Design the pin on which a carrier's wheel arms rock by a few degrees. There are three in each carrier, 600 a year.

The pin passes through a 20 mm thick arm in the middle and a bearing on either side. The bearings have a 25 mm bore and are 15 mm wide; their inner rings are 33.6 mm across, and the outer faces of the pair lie 64 mm apart. Spacers fill the gaps. Arm, spacers and inner rings must be clamped into one stack, from one end, by an M8 screw and a plain washer. Nothing may rub on the bearings' outer rings.

The arm loads the pin with up to 2.5 kN at mid-length. It also tilts it with 72 N m, because its wheel stands to one side. Shocks come from floor joints. Fitters slide the pin in by hand.

A headed pin clamps the stack from one side, so I turn it from heat-treated 42CrMo4 bar and black it.

The shank is 24.98 mm, which slides into the 25 mm bearings by hand. The head is 32 mm across and 5 mm thick. It bears on the 33.6 mm inner ring only and stays off the outer ring.

The shank is 62.5 mm long against a stack of 64 mm. That 1.5 mm matters: the washer lands on the bearing before it reaches the pin, so the M8 screw really clamps.

The bearing centres are 49 mm apart, so one bearing sees 1.25 kN plus 72/0.049 = 1.5 kN, or 2.7 kN in all. At the arm's face, 14.5 mm away, that bends the pin with 39 N m, or 26 MPa. The bearings set the diameter, not strength. The harder steel is there to resist bruising under the rings when the wheels hit a joint.

The end has a 1 mm chamfer and an M8 thread 20 mm deep.

The model, in CadQuery:

```python
"""Pivot pin. z = 0 under the head. It ends short of the far bearing's face, so that the end washer clamps the stack."""

import cadquery as cq

PITCH = {3: 0.5, 4: 0.7, 5: 0.8, 6: 1, 8: 1.25, 10: 1.5, 12: 1.75}  # ISO 261 coarse threads
LEAD_IN = 0.5  # chamfer of the head's rim
ARM_T = 20
ARM_GAP = 2
SEAT_T = 20
PIVOT_BEARING = (25, 52, 15)  # 6205-2RS
PIN_HEAD = 5
COLLAR_D = 32
END_THREAD = 20
STACK = ARM_T / 2 + ARM_GAP + SEAT_T  # from the middle of an arm to the outer face of its seat
PIN_L = 2 * STACK - 1.5


def tapped(body, face, size, depth):
    """A blind thread in the middle of a face, drilled two and a half pitches deeper."""
    drill = round(size - PITCH[size] + 0.01, 1)
    body = body.faces(face).workplane(origin=(0, 0, 0)).hole(size, depth)
    return body.faces(face).workplane(origin=(0, 0, 0)).hole(drill, depth + 2.5 * PITCH[size])


r, length = PIVOT_BEARING[0] / 2 - 0.01, PIN_L
pin = (
    cq.Workplane("XZ")
    .polyline([
        (0, PIN_HEAD),
        (COLLAR_D / 2 - LEAD_IN, PIN_HEAD),
        (COLLAR_D / 2, PIN_HEAD - LEAD_IN),
        (COLLAR_D / 2, 0),
        (r, 0),
        (r, 1 - length),
        (r - 1, -length),
        (0, -length),
    ])
    .close()
    .revolve(360, (0, 0, 0), (0, 1, 0))
)
pin = tapped(pin, "<Z", 8, END_THREAD)

result = pin
```
